Inside the control box of a welding positioner, a motor controller's board needs a carrier that also forms the back and two sides of its housing. The board is 82 × 126 mm, with M3 fixings at 35 mm either side of its middle and 57 mm above and below; it stands on 6 mm pillars, and the same four points carry the housing on 10 mm spacers from the box's wall. The board runs on 110 V mains. Pillars and spacers are brass, and the M3 screws that hold the spacers have their heads outside the box, on the paint of its earthed steel wall. A thin steel cover closes the front up to 39.6 mm above the board's middle, with its underside 44 mm from the carrier's back face, and laps the sides, where one M3 screw enters each, 37 mm from that face and level with the board's middle. The board's terminals are along its top edge and must stay reachable, the board gives off a few watts, and 600 carriers are needed a year.

Back and two sides make a plain channel, so one laser-cut blank with two bends does it. 5052-H32 aluminium, 1.5 mm thick, folds to an inner radius of its own thickness without cracking, spreads the board's heat and needs no paint.

The channel is 92 mm wide outside and 89 mm inside, which leaves 3.5 mm on each side of the board. It is 132 mm long, 3 mm past the board at either end. Both ends stay open, so the terminals can be wired from above and air can rise past the board.

The sides are 43.2 mm high and stop 0.8 mm below the cover, so the cover can't rock on them. Four 3.4 mm holes in the back serve pillars and spacers together. As drawn, nothing surely earths the carrier: paint parts it from the box, so a loose live wire could make it live, and with it the screw heads outside. Before any carrier is fitted, each of the four wall screws must get an M3 serrated lock washer under its head, to bite through the paint and earth the carrier through the spacers. The aluminium stays bare where they touch it.

A 1.5 mm wall is too thin for a good M3 thread. Each side has a 4.2 mm hole for a clinch nut instead, drilled after folding so that the two line up.

The part in OpenSCAD (millimetres):

```openscad
// Controller base.

$fn = 96;
eps = 0.01;

CLEAR_3 = 3.4;
CLINCH_HOLE_3 = 4.2;
CONTROL_W = 92;
CONTROL_L = 132;
CONTROL_H = 44;
CONTROL_T = 1.5;
CONTROL_HOLES = [for (x = [-35, 35], y = [-57, 57]) [x, y]];
LID_T = 0.8;
LID_SCREW = [0, CONTROL_H - 7];

CONTROL_FLAT = CONTROL_W / 2 - 2 * CONTROL_T;

module holes(d, start, end, at = [[0, 0]]) {
    for (p = at)
        translate([p[0], p[1], start - eps])
            cylinder(d = d, h = end - start + 2 * eps);
}

// Section of a right-angle bend and its flange. The origin lies on the outer face where the bend begins; leg is the outside height.
module fold(t, r, leg) {
    step = 360 / $fn;
    polygon(concat(
        [for (a = [-90 : step : 0]) [(r + t) * cos(a), r + t + (r + t) * sin(a)]],
        [[r + t, leg], [r, leg]],
        [for (a = [0 : -step : -90]) [r * cos(a), r + t + r * sin(a)]]
    ));
}

module section() {
    translate([-CONTROL_FLAT, 0])
        square([2 * CONTROL_FLAT, CONTROL_T]);
    for (s = [0, 1])
        mirror([s, 0])
            translate([CONTROL_FLAT, 0])
                fold(CONTROL_T, CONTROL_T, CONTROL_H - LID_T);
}

difference() {
    rotate([90, 0, 0])
        linear_extrude(height = CONTROL_L, center = true)
            section();
    // The back stays bare round these holes, so that the spacers can earth it once the wall screws have serrated washers
    holes(CLEAR_3, 0, CONTROL_T, CONTROL_HOLES);
    rotate([90, 0, 90])
        holes(CLINCH_HOLE_3, -CONTROL_W / 2, CONTROL_W / 2, [LID_SCREW]);
}
```
